- Closes the underside of a hollow conveyor rail between the chain drive and the rail's near end. The slack chain runs back above it.
- Datum: the drive shaft's axis, measured along the rail, and the rail's underside.
- The rail's side plates are 63.5 mm apart and end at 565 mm. The strip is welded to both, flush with their lower edges.
- A chain roller takes the space up to 125 mm.
- The returning chain's plates run 8.1 mm above the rail's underside.
- A sheet guard, 1.9 mm thick, hangs from the strip by an M6 × 8 screw at 160 mm, on the rail's middle.
- On one rail of each table, frame tubes 50.8 mm wide butt against both sides, centred at 275 mm. Their lower walls pass up to 20 kN across the strip.
- 80 a year.

Two jobs set the thickness. The frame tubes need a path through the hollow rail for 20 kN, and the chain leaves only 8.1 mm of height. A strip of 6.35 mm S355 fits under the chain with 1.7 mm to spare, and the chain can rest on it where it sags. Over the tubes' 50.8 mm width the force gives 20,000/(50.8 × 6.35) = 62 MPa.

The strip is 431 mm long. It starts 134 mm from the shaft, 9 mm clear of the roller, and runs to the rail's end, so it also ties the side plates together there.

The guard's screw goes into a thread in the strip itself, about 6 mm deep. That is enough for a sheet guard and leaves no nut in the chain's way. The blank is laser-cut, then the one hole is drilled and tapped.

The part in FreeCAD (millimetres):

```python
"""Short return strip.

Its origin is its own middle, 349.5 from the drive shaft's axis and half its thickness above the rail's underside.
x runs from the shaft toward the rail's end. RAIL_Y, DRIVE_Y and STRIPS are measured from the middle of the rail's length.
"""

import FreeCAD as App
import Part
from FreeCAD import Vector

T6 = 6.35
RAIL_W = 76.2
RAIL_Y = 955
RAIL_T = T6
RAIL_IN = RAIL_W - 2 * RAIL_T
DRIVE_Y = 390
GUARD_SCREW, GUARD_GAP = 160, 134


def middle(span):
    return (span[0] + span[1]) / 2


def length(span):
    return span[1] - span[0]


def cut_circles(shape, t, holes):
    for x, y, d in holes:
        shape = shape.cut(Part.makeCylinder(d / 2, t + 2, Vector(x, y, -t / 2 - 1)))
    return shape


def plate(sides, t, holes=()):
    """Flat plate about z = 0. sides: the sides of a rectangle."""
    w, h = sides
    part = Part.makeBox(w, h, t, Vector(-w / 2, -h / 2, -t / 2))
    return cut_circles(part, t, holes)


STRIPS = {"Long return strip": (-RAIL_Y, DRIVE_Y - GUARD_GAP), "Short return strip": (DRIVE_Y + GUARD_GAP, RAIL_Y)}

span = STRIPS["Short return strip"]

result = plate((length(span), RAIL_IN), RAIL_T, [(DRIVE_Y + GUARD_SCREW - middle(span), 0, 6)])
Part.show(result)
```
